A vacuum valve's gate stands on two levers. This part joins them, so that they stay in line while the gate is out for a new seal, and it takes the thread end of their clamp screws.

Distances are from the valve's middle and from the levers' pivot axis. Each lever has a flat seat 27 mm behind the pivot, from x = 100 to 147 and from 45 below to 15 above. Two M10 screws come through it at x = 136, heights 0 and -30, each tightened to 70 N m.

The tie rises with the levers and then tilts 2.3° with them, its rear side dipping. In that top position a cylinder fills x = ±97 down to 73 below the pivot, and a crosspiece comes up to 91 below it. A cover panel stands 41 behind the pivot. The drive is outside the vacuum and warms up during a 120 °C bake. One per valve, 60 a year.

The straight line between the levers is blocked by the cylinder, so the tie is a flat U that passes underneath it. Laser cutting gives that outline from S355 plate in one step, and only four M10 threads remain to be made.

The cross bar is 14 mm high, from 74 to 88 below the pivot. That leaves 1 mm under the cylinder. When the tie tilts, its rear lower edge dips to 89.5, still 1.5 mm above the crosspiece. The arms start at x = 104, which is 7 mm clear of the cylinder's sides.

Thickness comes from the threads and the panel. A screw at 70 N m pulls about 70 / (0.2 x 0.01) = 35 kN; over 12 mm of thread that is 35,000 / (π x 10 x 12) = 93 MPa nominal shear, which S355 carries. The plate's rear face then lies 39 mm behind the pivot, 2 mm from the panel before tilting. All corners are rounded to R6.5.

CAD program (OpenSCAD, mm):

```openscad
// Lever tie. Flat; y is the height over the pivot. It passes under the cylinder, and holds the levers in line while the gate is out.

$fn = 96;

SIDES = [-1, 1];
LEVER_TOP = 15;
CHEEK_BOTTOM = -45;
LEVER_R = 6.5;
CLAMP_X = 136;
CLAMP_ZS = [0, -30];
TIE_X = 145;
TIE_IN_X = 104;
TIE_FOOT_X = 114;
TIE_T = 12;
TIE_TOP = -74;
TIE_BOTTOM = -88;
eps = 0.01;

// An outline from the corners of its right half, all rounded.
module symmetric(half, radius) {
    left = [for (i = [len(half) - 1 : -1 : 0]) [-half[i][0], half[i][1]]];
    offset(r = -radius)
        offset(r = 2 * radius)
            offset(delta = -radius)
                polygon(concat(half, left));
}

module tie_outline() {
    symmetric([
        [TIE_FOOT_X, TIE_BOTTOM],
        [TIE_X, CHEEK_BOTTOM],
        [TIE_X, LEVER_TOP],
        [TIE_IN_X, LEVER_TOP],
        [TIE_IN_X, TIE_TOP]
    ], LEVER_R);
}

difference() {
    linear_extrude(height = TIE_T)
        tie_outline();
    for (s = SIDES, z = CLAMP_ZS)
        translate([s * CLAMP_X, z, -eps])
            cylinder(d = 10, h = TIE_T + 2 * eps); // M10
}
```
